- Reinforces the place where a floor anchor holds down a robot stand's hollow steel runner.
- The runner is square tube, 100 mm outside, 4 mm wall, inner corners of 4 mm radius. The pad lies on its inside floor, reached through the open end.
- The M16 anchor stands on the tube's centre line, 45 mm from the end, through a 17.5 mm hole in the lower wall.
- A collision can pull the runner up against the anchor with 24 kN. That force has to reach the tube's side walls, 92 mm apart.
- Yearly need: 3,200.

Taken as a beam between the side walls, the floor sees 24 kN × 92 mm / 4 = 552 N m. The tube's 4 mm wall alone would be bent far beyond yield. A 12 mm plate of S235, welded to the wall along both sides and across the front, makes 16 mm in all. Across the hole, (80 − 17.5) × 16² / 6 = 2,667 mm³ gives 207 MPa, just under the 235 MPa yield, for a load that comes only in a collision.

The plate is 80 mm long and 82 wide. That leaves 5 mm on each side, which clears the tube's corner radius. With square edges, though, this gap can't be welded soundly: it is 12 mm deep, and even a slim MIG nozzle, 16 mm across, is held 8 mm off the side wall, so that the plate itself hides its foot from the wire. Without these seams the plate and the wall don't bend as one, and 12 mm alone would see 552,000 / 1,500 = 368 MPa, beyond yield. So the top edges of both 80 mm sides have a 45° bevel 10 mm high, which opens the gap to 15 mm at the top and lets a leaned nozzle point the wire at the foot. The bevels stop 31 mm from the plate's centre line, so the section across the hole stays whole. The back edge, 85 mm inside the tube, faces away from the torch and stays unwelded. The side seams hold without it: at 207 MPa the wall pulls on each with 155 MPa on average × 62.5 mm × 4 mm = 39 kN, or 97 MPa in a weld 80 mm long and 5 mm thick. At 80 mm long with the hole in its middle, it ends 5 mm inside the tube. It is a flat laser-cut blank with 4 mm corners and one 17.5 mm hole, and needs no machining beyond those two bevels.

The model, in OpenSCAD:

```openscad
// Anchor pad.

$fn = 96;

CLEAR = 17.5;  // M16, ISO 273

ANCHOR_PAD = [80, 82, 12];  // welded into each end of the skids, to carry the anchor's pull to their side walls
BEVEL = 10;  // at 45 degrees along the top of both 80 mm sides, so that the torch reaches the plate's foot
CORNER = 4;

eps = 0.1;

thickness = ANCHOR_PAD[2];
side = ANCHOR_PAD[1] / 2 + 1;  // the bevels' cutters reach 1 past the plate
top = thickness + 1;

module outline() {
    offset(r = CORNER)
        offset(delta = -CORNER)
            square([ANCHOR_PAD[0], ANCHOR_PAD[1]], center = true);
}

module bevel() {
    translate([-ANCHOR_PAD[0] / 2 - 1, 0, 0])
        rotate([90, 0, 90])
            linear_extrude(height = ANCHOR_PAD[0] + 2)
                polygon([[side, top], [side - BEVEL - 2, top], [side, top - BEVEL - 2]]);
}

difference() {
    linear_extrude(height = thickness)
        outline();

    translate([0, 0, -eps])
        cylinder(d = CLEAR, h = thickness + 2 * eps);

    bevel();
    mirror([0, 1, 0])
        bevel();
}
```
